The piston rod of a small air cylinder carries the user's load on 15 mm of M4 × 0.7 thread at its tip, the datum for all lengths here. It slides 50.5 mm at up to 800 mm/s through a lip seal for 4 mm and a plain 4 mm guide, 8.4 mm long, whose front edge lies 24.3 mm from the tip when retracted. The piston's front face is at 96.4 mm; its bore is 4 mm for 1.5 mm, then 2.5 mm. A magnet holder follows, also bored 2.5 mm, and ends at 108.5 mm in a 60° countersink, 3.5 mm wide. Both must stay on for good. The rod bears 55 N of thrust, 10 N sideways at the extended tip, 75 mm from the guide, and end blows of 0.3 kN. It must not rust. Quantity: 20,000 a year.

Stainless 304 wire is turned at both ends, the thread is rolled, and only the sliding shank is ground and polished. At 3.94 mm the shank has 0.06 mm of play in the 4 mm guide, or about 0.05 mm once the guide is anodised. The side load bends it at 10 × 75 / 6.0 mm³ = 125 MPa.

Behind the thread a 3 mm neck ends at 16.5 mm, and a short cone leads up to the shank. The rear end of the shank is eased too, because the rod enters the seal tail first.

The shank ends in a shoulder at 97.9 mm that seats the piston. A 2.46 mm tail passes through piston and holder and is flared into the countersink, which needs no nut. Its end is drilled 1.4 mm so that it flares under a moderate force. The remaining 3.21 mm² carries a 0.3 kN blow at 93 MPa.

The part in CadQuery (millimetres):

```python
"""Rod. Along z from the tip; with spare, the tail is straight and so much longer, as it is before it is flared."""

from math import radians, tan
import cadquery as cq

STROKE = 50
SHOULDER_GAP = 25 + STROKE
SMALL_EDGE = 0.2
FINE_EDGE = 0.1
DRILL_POINT = 118
SPIGOT_L = 5.2
BLOCK_L = 19.5
ROD_D = 4
SHANK_D = ROD_D - 0.06
ROD_OUT = 20
ROD_THREAD_L, NECK_END, NECK_D = 15, 16.5, 3
TIP_CHAMFER = 0.5
SHANK_LEAD = 0.8
SEAT_DEPTH = 1.5  # the shank enters the piston so far
SHOULDER_LEAD = 0.3  # eases the shank, tail first, through the rod seal
TAIL_HOLE = 2.5  # leaves 5.3 mm2 of shoulder, good for 1.2 kN
TAIL_D = TAIL_HOLE - 0.04  # retaining compound fills the play
RIVET_D, RIVET_ANGLE = 3.5, 60
RIVET_L = (RIVET_D - TAIL_HOLE) / 2 / tan(radians(RIVET_ANGLE / 2))
RIVET_BORE, RIVET_BORE_L = 1.4, 1.5  # the tail's end is hollow, so that it flares under about 0.4 kN
PISTON_L = 3.6
HOLDER_L = 8.5
REAR_BUMPER_PROUD = 0.8
REAR_SHOULDER_X = -BLOCK_L - SHOULDER_GAP
HOLDER_X = REAR_SHOULDER_X + SPIGOT_L + REAR_BUMPER_PROUD + HOLDER_L
PISTON_X = HOLDER_X + PISTON_L
SHOULDER_Z = ROD_OUT - PISTON_X + SEAT_DEPTH  # from the rod's tip
ROD_L = ROD_OUT - HOLDER_X + HOLDER_L


def point_length(d):
    return d / 2 / tan(radians(DRILL_POINT / 2))


def drilled(d, depth):
    """Half section of a blind hole that ends in the drill's point."""
    return [(0, 0), (0, d / 2), (depth, d / 2), (depth + point_length(d), 0)]


def turned(points):
    """Solid of revolution about z from a half section of (radius, z) points."""
    return cq.Workplane("XZ").polyline(points).close().revolve(360, (0, 0), (0, 1))


spare = None

end = ROD_L + (spare or 0)
profile = [
    # threaded nose
    (0, 0),
    (ROD_D / 2 - TIP_CHAMFER, 0),
    (ROD_D / 2, TIP_CHAMFER),
    (ROD_D / 2, ROD_THREAD_L),
    # neck, and the shank with a lead-in at each end
    (NECK_D / 2, ROD_THREAD_L),
    (NECK_D / 2, NECK_END),
    (SHANK_D / 2, NECK_END + SHANK_LEAD),
    (SHANK_D / 2, SHOULDER_Z - SHOULDER_LEAD),
    (SHANK_D / 2 - FINE_EDGE, SHOULDER_Z),
    # tail
    (TAIL_D / 2, SHOULDER_Z),
]
if spare is None:
    profile += [
        (TAIL_D / 2, ROD_L - RIVET_L),
        (TAIL_HOLE / 2, ROD_L - RIVET_L),
        (RIVET_D / 2, ROD_L),
    ]
else:
    profile += [(TAIL_D / 2, end - SMALL_EDGE), (TAIL_D / 2 - SMALL_EDGE, end)]
rod = turned(profile + [(0, end)])

# hollow of the rivet
hollow = (
    cq.Workplane(cq.Plane(origin=(0, 0, end), xDir=(0, 0, -1), normal=(0, 1, 0)))
    .polyline(drilled(RIVET_BORE, RIVET_BORE_L + end - ROD_L))
    .close()
    .revolve(360, (0, 0), (1, 0))
)
rod = rod.cut(hollow)
if spare is None:
    flare = turned([
        (0, ROD_L - RIVET_L),
        (RIVET_BORE / 2, ROD_L - RIVET_L),
        ((RIVET_BORE + RIVET_D - TAIL_HOLE) / 2, ROD_L),
        (0, ROD_L),
    ])
    rod = rod.cut(flare)

result = rod
```
